Two of these hang a floating brush head under a robot's floor plate, so 3,000 robots take 6,000 a year. With the pivot axis as datum, the plate's underside is 44 mm above it and has two M5 threads 7 mm ahead of and behind it, 16.5 mm inboard of the face on which the pivot screw's shoulder seats. That screw has a 5 mm shoulder and an M4 thread with a lock nut behind the hanger, and the head's arm turns on it just outside that face. If the head catches on a sill, the drives can pull one hanger fore or aft with 230 N.

The 230 N acts fore and aft, so I stand the leg edge-on to it. At the bend the lever is about 39 mm: 230 × 39 = 9 N m on a section 28 mm deep and 3 mm thick, or 9,000/392 = 23 MPa. The leg needs no rib or gusset. The foot is the weak spot: between leg and screws the same pull twists it with 230 × 42.5 = 9.8 N m, or 9,800/(0.31 × 28 × 3²) = 125 MPa of shear. DC01 may yield at 140 MPa in tension, so at 81 in shear, and a hard catch could leave the foot bent. So I make the hanger of S355MC, which takes 205 MPa in shear, 1.6 times what the foot sees at the same 3 mm.

It is laser-cut from 3 mm S355MC sheet, bought pickled for the powder coat, with one bend. The foot turns inboard, where the plate's threads are, and has two 5.5 mm holes. The leg narrows from 28 mm to 22.4 mm at the pivot and is rounded below it.

The pivot hole is 4.2 mm. It passes the M4 thread but not the 5 mm shoulder, so the screw can be tightened hard against the leg while the arm stays free to turn. The outline is symmetrical fore and aft, so the same piece, turned round, serves the left and the right. Powder coat finishes it.

The model, in build123d:

```python
"""Head hanger. Z is up from the floor, so the pivot axis lies at x = 0, z = 46; the shoulder's seat is y = 0, and +Y points inboard."""

import math
from build123d import *

CLEAR = {3: 3.4, 4: 4.5, 5: 5.5, 6: 6.6}
THICK = 3  # S355MC: DC01 could yield where the foot twists
BASE_Z = 90
HEAD_PIVOT_X = 190
HEAD_PIVOT_Z = 46
HEAD_ARM_Y = 120
HANGER_SCREWS = [(HEAD_PIVOT_X + dx, 101) for dx in (-7, 7)]
X, Y, Z = Vector(1, 0, 0), Vector(0, 1, 0), Vector(0, 0, 1)
sin, cos, tan = (lambda a, f=f: f(math.radians(a)) for f in (math.sin, math.cos, math.tan))


def rod(point, way, d, length, draft=0):
    """A cylinder from a point; with draft it widens on its way."""
    plane = Plane(point, z_dir=way)
    return Solid.make_cone(d / 2, d / 2 + length * tan(draft), length, plane) if draft else Solid.make_cylinder(d / 2, length, plane)


def outline(points, plane=Plane.XY):
    """A polygon; a third number rounds that corner."""
    with BuildSketch(plane) as sketch:
        Polygon(*[p[:2] for p in points], align=None)
        for x, y, r in (p for p in points if len(p) == 3):
            fillet(sketch.vertices().sort_by_distance((x, y))[0], r)
    return sketch.sketch


def across(axis, at):
    """The plane square to X (its points are y, z), Y (x, z) or Z (x, y), and the way of that axis."""
    return {"X": (Plane.YZ.offset(at), X), "Y": (Plane.XZ.offset(-at), Y), "Z": (Plane.XY.offset(at), Z)}[axis]


def prism(points, axis, start, end):
    """An outline drawn out along an axis."""
    plane, way = across(axis, start)
    return Solid.extrude(outline(points, plane).face(), way * (end - start))


def folded(points, t, axis, start, end):
    """Sheet whose middle runs through the points, bent to an inner radius of one thickness."""
    plane, way = across(axis, start)
    with BuildSketch(plane) as section:
        with BuildLine():
            FilletPolyline(*points, radius=1.5 * t)
        trace(line_width=t)
    return Solid.extrude(section.sketch.face(), way * (end - start))


def bores(points, way, d, reach=4):
    """Holes through a thin wall."""
    return [rod(Vector(p) - way * reach, way, d, 2 * reach) for p in points]


HANGER_Y = HEAD_ARM_Y - 2.5
width = 28
foot = 25
low = HEAD_PIVOT_Z
screws = [(x - HEAD_PIVOT_X, HANGER_Y - y) for x, y in HANGER_SCREWS]
hole = 4.2

high = BASE_Z - THICK / 2
with BuildPart() as angle:
    add(folded([(foot, high), (THICK / 2, high), (THICK / 2, low - 10)], THICK, "X", -width / 2, width / 2))
    add(prism([(-width / 2, 100), (-width / 2, 70), (-10, low - 10, 9), (10, low - 10, 9), (width / 2, 70), (width / 2, 100)], "Y", -1, 50), mode=Mode.INTERSECT)
    add(bores([(x, y, high) for x, y in screws], Z, CLEAR[5]) + bores([(0, 0, low)], Y, hole), mode=Mode.SUBTRACT)

result = angle.part
```
